A 250 g toy hexacopter lands on two skids, one each side, so 100,000 are needed a year. Datum: craft centre on the floor, z up, +x toward this skid's side.

- The craft's flat belly lies at z = 40 and must stay there.
- The belly offers 1.35 mm screw pilots at (25.6, ±30.8) and 1.8 mm locating holes at (22.0, ±29.2), through a 0.8 mm skin.
- A battery door fills the belly out to x = 17.5 and must open with the skids on.
- A camera, 45 x 45 x 30 mm high, hangs under the centre.
- Worst landing: 12.2 N upward, all on one skid.
- It lands on short grass and hard floors, from 0 to 35 °C.
- Keep it within x = 65.

The skid has to spring on a hard floor and not sink into grass, so it is a PP moulding with a bowed runner and a broad, thin sole. The sole is 1 mm thick and its inner edge stays at x = 31 or beyond, which leaves the camera its room.

Two legs rise to the belly and lie flat against it. They end at x = 20, clear of the door.

The knee is the weak place. With the load below the legs, each takes 6.1 N at 19.5 mm. At 2.8 x 8 mm that gives about 12 MPa, where PP yields at some 22. A strike on the runner's middle has a lever of 27 mm and gives about 17 MPa. Legs 2.4 mm thick would see about 23 MPa there, some 5% past yield, and fail the worst landing. The knee still needs a drop test. Such a strike also pulls each screw with some 34 N. Through the thicker leg, a 1.7 x 6 screw still has 1.8 mm of full thread in the belly, good for roughly 100 N.

A 1.6 mm peg beside each screw hole stops the leg from turning, so one screw a leg is enough. The runner reaches x = 57.5 and is about 90 mm long.

The part in CadQuery (millimetres):

```python
"""Skid."""

import math
import cadquery as cq

SEAM = 56  # over the floor
WALL = 0.8  # the belly's skin, through which the pegs reach
BELLY = -16
CLEAR = 2.0
STRUT_BEVEL = 0.4
SKID_X, SKID_R, SKID_ANGLE, SKID_T = -43, 100.5, 26.5, 1
RUNNER = [(SKID_R - 0.5, 0.03), (SKID_R - 0.6, 1.7), (98.4, 3), (94, 3)]
SOLE = [(92.3, 1.8), (89.5, 4.2), (70, 5.4)]
SOLE_INNER_X, SOLE_CORNER, SOLE_ANGLE = 31, (35.5, 22), 21.5
LEG_ANGLE, LEG_WIDTHS, LEG_T, LEG_FOOT_R, LEG_TOP_R, LEG_END_R, LEG_END_X = 24.2, (6.8, 8, 6.4), 2.8, 94.7, 80.5, 67, 20  # the thickness keeps the knee below yield
SKID_SCREW_R, SKID_PEG_R, SKID_PEG_D = 75.2, 71.3, 1.6


def polar(radius, angle, x=0):
    return (x + radius * math.cos(math.radians(angle)), radius * math.sin(math.radians(angle)))


def skid_spots(radius):
    return [polar(radius, way * LEG_ANGLE, SKID_X) for way in (1, -1)]


def band(line, thick):
    """A section of even thickness along a line of (radius, height)."""
    points = [cq.Vector(x, z, 0) for x, z in line]
    ways = [(b - a).normalized() for a, b in zip(points, points[1:])]
    mitres = [(a + b).cross(cq.Vector(0, 0, 1)) * (thick / 2 / (1 + a.dot(b))) for a, b in zip([ways[0], *ways], [*ways, ways[-1]])]
    outline = [p + m for p, m in zip(points, mitres)] + [p - m for p, m in zip(points, mitres)][::-1]
    return [(p.x, p.y) for p in outline]


def strut_sections(line, thick, widths):
    """The sections of a flat bar with bevelled edges along a line of (x, z), with a width at each point."""
    faces, sections = band(line, thick), []
    for k, ((x, z), width) in enumerate(zip(line, widths)):
        (x0, z0), (x1, z1) = faces[k], faces[-1 - k]
        half = [(x0, width / 2 - STRUT_BEVEL, z0), (x, width / 2, z), (x1, width / 2 - STRUT_BEVEL, z1)]
        points = [cq.Vector(u, way * v, w) for way in (1, -1) for u, v, w in half[::way]]
        sections.append(cq.Wire.makePolygon(points, close=True))
    return sections


def strut(line, thick, widths):
    return cq.Workplane(obj=cq.Solid.makeLoft(strut_sections(line, thick, widths), True))


def swept(section, x, start, end):
    """A section of (radius, height), turned about an upright axis at x from one angle to another."""
    return (
        cq.Workplane("XZ")
        .polyline(section)
        .close()
        .revolve(end - start, (0, 0, 0), (0, 1, 0))
        .rotate((0, 0, 0), (0, 0, 1), start)
        .translate((x, 0, 0))
    )


LEG_TOP = SEAM + BELLY
LEG_LINE = [(LEG_FOOT_R, RUNNER[-1][1] - 0.1), (LEG_TOP_R, LEG_TOP - LEG_T / 2), (LEG_END_R, LEG_TOP - LEG_T / 2)]  # starts low, to bury the leg's end in the runner

ends = [polar(RUNNER[-1][0], way * SOLE_ANGLE, SKID_X) for way in (1, -1)]
tips = [polar(RUNNER[-1][0], way * (SKID_ANGLE + 2), SKID_X) for way in (1, -1)]
outline = (
    cq.Workplane("XY")
    .spline([ends[0], SOLE_CORNER, (SOLE_INNER_X, 0), (SOLE_CORNER[0], -SOLE_CORNER[1]), ends[1]])
    .lineTo(*tips[1])
    .lineTo(SKID_R, tips[1][1])
    .lineTo(SKID_R, tips[0][1])
    .lineTo(*tips[0])
    .close()
    .extrude(LEG_TOP)
)
skid = swept(band(RUNNER + SOLE, SKID_T), SKID_X, -SKID_ANGLE, SKID_ANGLE).intersect(outline)

leg = strut(LEG_LINE, LEG_T, LEG_WIDTHS)
for way in (1, -1):
    skid = skid.union(leg.rotate((0, 0, 0), (0, 0, 1), way * LEG_ANGLE).translate((SKID_X, 0, 0)))
skid = skid.cut(cq.Workplane("YZ", origin=(LEG_END_X, 0, 0)).rect(2 * SKID_R, 2 * SKID_R).extrude(-LEG_END_X))

top = cq.Workplane("XY", origin=(0, 0, LEG_TOP))
pegs = top.pushPoints(skid_spots(SKID_PEG_R)).circle(SKID_PEG_D / 2).extrude(WALL + 0.2, taper=5)
holes = (
    cq.Workplane("XY", origin=(0, 0, LEG_TOP))
    .pushPoints(skid_spots(SKID_SCREW_R))
    .circle(CLEAR / 2)
    .extrude(-LEG_T)
)

result = skid.union(pegs).cut(holes)
```
